A one-way clutch on a conveyor's drive shaft keeps the loaded belt from running back. Its plain outer race, 100 mm in diameter and 35 wide, must be held against turning, yet a fitter must be able to let it slip under control to ease a jam, working from below with a hand tool. The load turns the shaft back with 92 N m, and a jam can leave 330 N m locked in. The reaction goes to a frame plate 104 to 109 mm behind the shaft's axis, through a window 21 mm wide and 26 high whose sill is 18.5 mm above the axis. Slats sweep over the top and front of the shaft at a radius of 85 mm. Oil may reach the race. 400 are made a year.

Slipping under control means friction, so the lever ends in a slit band round the race that works like a brake. Band and lever are one profile, laser-cut from 19.05 mm steel plate, then drilled, tapped and zinc-plated.

The bore is 100.1 mm and the band 12 mm thick, which keeps it inside the slats' sweep. One M10 screw crosses the 3 mm slit from below. It passes a plain hole in the lug and threads into the lever's 25 mm depth. At 20 N m it pulls with 10 kN, 74 mm from the axis. The load drags the lug away from the lever, so the band is tightest at the lug and slackens toward the lever. With oiled friction of 0.12, acting at 50 mm on a band whose middle lies at 56 mm, e^(-0.12 x 2π x 50/56) = 0.51 of the pull is left there. The band thus holds about 10 kN x 74 mm x (1 - 0.51) = 360 N m, only 9% over the jam's 330; this is to be tested.

The bar reaches 125 mm from the axis, through the window. At slip it presses there with about 3.4 kN, which bends it at some 120 N/mm² at its weakest section, beside the screw's thread.

The part in build123d (millimetres):

```python
"""Backstop lever.  To back a jam out, the screw is eased from below:
the band slips like a brake and lets the belt's pull off, and the belt can then be run or pulled backward as far as is needed.
The shaft's axis is z, y points up, and the frame plate lies toward -x."""

from math import acos, sin, tan
from build123d import *

PLATE_19 = 19.05
CLEAR = {6: 6.6, 8: 9, 10: 11, 12: 13.5, 14: 14.5, 16: 18}
BACKSTOP_D = 100
LEVER_L = 125
LEVER_W = 25
LEVER_T = PLATE_19
LEVER_Z = 31
BAND_R, BAND_PLAY, BAND_SLIT, BAND_LUG, RELEASE_AT = 62, 0.1, 3, 12, (-74, -38)  # the lever's slit band, and its screw
X, Y, Z = Vector(1, 0, 0), Vector(0, 1, 0), Vector(0, 0, 1)
UP = (Align.CENTER, Align.CENTER, Align.MIN)
CUT = Mode.SUBTRACT


def facing(point, way):
    """A place whose z points that way: a screw's head, a nut's free face."""
    way = Vector(way)
    return Plane(point, x_dir=X if abs(way.X) < 1e-9 else Z.cross(way), z_dir=way).location


RELEASE_SCREW = facing((*RELEASE_AT, 0), -Y)


def outline(points):
    """A face through corners (u, v) or rounded corners (u, v, radius)."""
    corners, runs = [Vector(*p[:2]) for p in points], []
    for k, p in enumerate(points):
        here = corners[k]
        if len(p) == 2:
            runs.append([here])
            continue
        back, on = (corners[k - 1] - here).normalized(), (corners[(k + 1) % len(points)] - here).normalized()
        half = acos(back.dot(on)) / 2
        runs.append([here + back * (p[2] / tan(half)), here + (back + on).normalized() * (p[2] / sin(half) - p[2]), here + on * (p[2] / tan(half))])
    edges = []
    for run, following in zip(runs, runs[1:] + runs[:1]):
        if len(run) == 3:
            edges.append(Edge.make_three_point_arc(*run))
        if (run[-1] - following[0]).length > 1e-6:
            edges.append(Edge.make_line(run[-1], following[0]))
    return Face(Wire(edges))


def rect(u0, u1, v0, v1, radius=0):
    return [(u, v, radius) if radius else (u, v) for u, v in ((u0, v0), (u1, v0), (u1, v1), (u0, v1))]


def boss(places, d, height, mode=Mode.ADD):
    with Locations(*places):
        Cylinder(d / 2, height, align=UP, mode=mode)


def drill(places, d, depth=20):
    """Holes under the heads of screws."""
    boss([p * Pos(0, 0, -depth) for p in places], d, depth + 1, CUT)


sill, lug = LEVER_Z - LEVER_W / 2, RELEASE_AT[0] - BAND_LUG
with BuildPart() as p:
    with BuildSketch():
        Circle(BAND_R)
        add(outline(rect(-LEVER_L, 0, sill, sill + LEVER_W, 6)))
        add(outline(rect(lug, 0, RELEASE_AT[1], sill, 2)))
        add(outline(rect(-LEVER_L, 0, sill - BAND_SLIT, sill)), mode=CUT)
        Circle((BACKSTOP_D + BAND_PLAY) / 2, mode=CUT)
    extrude(amount=LEVER_T / 2, both=True)
    drill([RELEASE_SCREW], CLEAR[10], sill - RELEASE_AT[1] - BAND_SLIT / 2)
    drill([RELEASE_SCREW], 10, 2 * BAND_R)

result = p.part
```
